This lower half of a single-use syringe filter's housing supports the membrane and leads the filtrate out. Datum: z = 0 at the membrane's underside, z upward.

- Membrane: disc 25 mm across, 0.12 mm thick, open over 22 mm; nothing may pass round it.
- Upper half, polypropylene: bead pressing on a 23.8 mm circle; plug 26 mm across above z = 0.5 mm; 27.4 mm flange, which must stop at z = 2.0 mm and ends at 2.6 mm. Joint: permanent and tight.
- Outlet: male Luer slip, ISO 80369-7 (tip 3.925 to 3.990 mm, 6% taper, at least 7.5 mm long).
- Pressure: 3 bar; no burst under 9 bar, when 456 N parts the halves.
- At most 0.12 mL held below the membrane.
- Fingers turn it by its outside; at most 33 mm across.
- 4 to 50 °C, water, ethanol wipes, 25 kGy gamma.
- 5 million a year.

The upper half is polypropylene, so a gamma-stable medical grade of the same plastic lets the two be welded ultrasonically. The volume suits a straight-pull injection mould.

The wall round the membrane is 25.4 mm across, which centres the disc and leaves the plug 0.3 mm a side to melt over 1.1 mm: 88 mm² of weld, or 5 MPa of shear at 456 N. A trap above takes flash, eight ribs in it centre the plug, and a ledge at z = 2.0 mm stops the flange. 

Eight grooves 0.85 mm wide leave support rings 0.3 mm wide. Six drains lead to the bore, which a 0.4 mm bridge spans. Together they hold 95 µL. A 0.1 mm ridge on the land melts into the membrane's border.

Under the outermost groove the floor is 1.71 mm thick, or 1.56 mm at the drains: 28 to 33 MPa at 9 bar, about yield, so burst must be tested.

The part in CadQuery (millimetres):

```python
"""Outlet half."""

from math import radians, tan
import cadquery as cq

DRAFT = tan(radians(1))
LUER_TAPER = 0.06  # ISO 80369-7, on the diameter
EDGE_R = 0.2
CORNER_R = 0.4
ROOT_R = 0.15  # in the joint
MEMBRANE_D = 25
SEAT_D = MEMBRANE_D + 0.4
OPEN_D = 22  # 3.8 cm2, for about 75 to 90 ml of water a minute at 0.7 bar
SEAL_D = 22.6
SEAL_W = 0.5
SEAL_H = 0.1  # melts into the membrane's pores
RIM_D = 30
RIM_H = 4
RIM_TOP = 2.4  # over the membrane
SEAM_D = 27.6
SEAM_CHAMFER = 0.2
FLANGE_T = 0.6
FLANGE_PROUD = 0.2  # keeps the welding horn off the rim
SHEAR = 0.3  # interference on each side, which melts
PLUG_Z = 0.5  # under it, the lower flash trap takes the melt, which pots the membrane's edge
WELD_L = 1.1
RAMP_H = 0.2  # where the melt starts
TRAP_D = 26.8  # the upper flash trap; the ledge round it is the stop
GUIDES = 8  # ribs in that trap, which centre the plug
GUIDE_W = 0.6
GUIDE_PLAY = 0.05
LEAD_IN = 0.1
FLOOR_T = 1.9  # at the foot
FLOOR_T_SPOUT = 2.5
FOOT_D = 27  # flat ring under the weld, for the welder's anvil
FOOT_W = 2
GROOVES = 8
GROOVE_PITCH = 1.15
GROOVE_W = 0.85
GROOVE_DEPTH = 0.25
DRAINS = 6
DRAIN_W = 0.6
DRAIN_DEPTH = 0.4
BRIDGE_W = 0.4  # carries the membrane over the bore
BRIDGE_H = 0.7
TIP_D = 3.96
CONE_L = 9.5
NECK_D = 5.2
NECK_L = 1.6
NECK_ROOT_R = 1.4
BORE_D = 2.1  # at the tip
FLANGE_TOP = RIM_TOP + FLANGE_PROUD
STOP_Z = FLANGE_TOP - FLANGE_T
WELD_TOP = PLUG_Z + WELD_L
TIP_Z = -FLOOR_T_SPOUT - NECK_L - CONE_L


def seat_wall(z, beyond=0):
    """The point at this height on the seat's drafted wall, or so far beyond it."""
    return SEAT_D / 2 + z * DRAFT + beyond, z


neck_z = -FLOOR_T_SPOUT - NECK_L
throat_r = BORE_D / 2 + (TIP_Z + BRIDGE_H) * DRAFT
groove_r = GROOVE_W**2 / (8 * GROOVE_DEPTH) + GROOVE_DEPTH / 2
tip, cone_end, root = (TIP_D / 2, TIP_Z), ((TIP_D + LUER_TAPER * CONE_L) / 2, neck_z), (NECK_D / 2, -FLOOR_T_SPOUT)
heel, lip = (RIM_D / 2 - RIM_H * DRAFT, RIM_TOP - RIM_H), (RIM_D / 2, RIM_TOP)
seam, trap = (SEAM_D / 2, RIM_TOP), (TRAP_D / 2 - (STOP_Z - WELD_TOP) * DRAFT, WELD_TOP)
guide_r, _ = seat_wall(STOP_Z, SHEAR + GUIDE_PLAY)

# Spout, floor and skirt
section = cq.Sketch().polygon([
    (BORE_D / 2, TIP_Z), tip, cone_end,  # Luer cone
    (NECK_D / 2 - NECK_L * DRAFT, neck_z), root,  # neck
    (FOOT_D / 2 - FOOT_W, -FLOOR_T), (FOOT_D / 2, -FLOOR_T), heel, lip,  # foot and rim
    seam, (SEAM_D / 2 - (RIM_TOP - STOP_Z) * DRAFT, STOP_Z), (TRAP_D / 2, STOP_Z),  # stop
    trap, seat_wall(WELD_TOP, SHEAR), seat_wall(WELD_TOP - RAMP_H),  # upper flash trap and ramp
    seat_wall(0), (throat_r + BRIDGE_H * DRAFT, 0), (throat_r, -BRIDGE_H),  # seat and land
    (BORE_D / 2, TIP_Z),
])
section.vertices(cq.NearestToPointSelector(seam)).chamfer(SEAM_CHAMFER).reset()
for corner, radius in [
    (seat_wall(0), ROOT_R), (trap, ROOT_R),
    (tip, EDGE_R), (cone_end, EDGE_R),
    (heel, CORNER_R), (lip, CORNER_R),
    (root, NECK_ROOT_R),
]:
    section.vertices(cq.NearestToPointSelector(corner)).fillet(radius).reset()
outlet = cq.Workplane("XZ").placeSketch(section).revolve(360, (0, 0, 0), (0, 1, 0))

ridge = (  # for the heat seal
    cq.Workplane("XZ")
    .moveTo((SEAL_D + SEAL_W) / 2, 0)
    .threePointArc((SEAL_D / 2, SEAL_H), ((SEAL_D - SEAL_W) / 2, 0))
    .close()
    .revolve(360, (0, 0, 0), (0, 1, 0))
)
outlet = outlet.union(ridge)

# Round grooves; the rings between them carry the membrane, level with the land
grooves = (
    cq.Workplane("XZ")
    .pushPoints([((OPEN_D - GROOVE_W) / 2 - k * GROOVE_PITCH, groove_r - GROOVE_DEPTH) for k in range(GROOVES)])
    .circle(groove_r)
    .revolve(360, (0, 0, 0), (0, 1, 0))
)
outlet = outlet.cut(grooves)

# Drains across the rings to the bore
drain = (
    cq.Workplane("XY")
    .slot2D(OPEN_D - EDGE_R, DRAIN_W)
    .extrude(-DRAIN_DEPTH, taper=5)
    .edges("<Z")
    .fillet(EDGE_R)
)
for k in range(DRAINS // 2):
    outlet = outlet.cut(drain.rotate((0, 0, 0), (0, 0, 1), k * 360 / DRAINS))

# Bridge across the bore, between the drains
bridge_spread = 2 * BRIDGE_H * tan(radians(3))
bridge = (
    cq.Workplane("XY")
    .rect(BRIDGE_W, BORE_D)
    .workplane(offset=-BRIDGE_H)
    .rect(BRIDGE_W + bridge_spread, BORE_D + bridge_spread)
    .loft(ruled=True)
)
outlet = outlet.union(bridge)

# Guide ribs, each with a lead-in
guide_l = SEAM_D / 2 - guide_r
guide_spread = 2 * (STOP_Z - WELD_TOP) * DRAFT
guide = (
    cq.Workplane("XY", origin=(guide_r + guide_l / 2, 0, STOP_Z))
    .rect(guide_l, GUIDE_W)
    .workplane(offset=WELD_TOP - STOP_Z)
    .rect(guide_l + guide_spread, GUIDE_W + guide_spread)
    .loft(ruled=True)
    .edges(">Z")
    .chamfer(LEAD_IN)
)
for k in range(GUIDES):
    outlet = outlet.union(guide.rotate((0, 0, 0), (0, 0, 1), k * 360 / GUIDES))

result = outlet
```
